- Keeps a 16 kg battery from knocking against the ends of its drawer when the rover brakes or drops off a ledge.
- The drawer is 314 mm long inside, with end walls 40 high from the drawer's underside. The battery is 295 long and stands centred.
- From the drawer's underside, the wall is flat above 7 mm, and the battery's end above 9 mm.
- One end wall carries nuts, 8.7 mm across, 27 mm either side of the middle and 24 mm up.
- Load: about 80 N toward one end in a hard stop (0.5 g).
- The battery is lifted out now and then; the pad must stay behind.
- Quantity: 40 a year.

There is 314 − 295 = 19 mm to share, so 9.5 mm at each end. A foam block 12 mm thick is squeezed by about a fifth, which centres the battery and takes up its tolerance.

The block is 40 mm wide, which leaves 2.6 mm to the nuts on either side. The same piece therefore fits both ends. It is 28 mm high, and bonded from 10 to 38 mm up, it bears on the flat parts of wall and battery.

In a hard stop 80 N acts on 40 × 28 mm, or about 70 kPa. That calls for a firm foam, and the grade has to be tried. In a harder knock the pad only softens the blow.

The laser cuts it from sheet, so 40 a year need no die. The corners have a 3 mm radius. Glue holds it to the drawer.

CAD program (CadQuery, mm):

```python
"""Battery pad. It lies flat, with its glued face on z = 0; the height in the drawer runs along y."""

import cadquery as cq

BATTERY_PAD = (40, 28, 12)

result = (
    cq.Workplane("XY")
    .box(*BATTERY_PAD, centered=(True, True, False))
    .edges("|Z")
    .fillet(3)
)
```
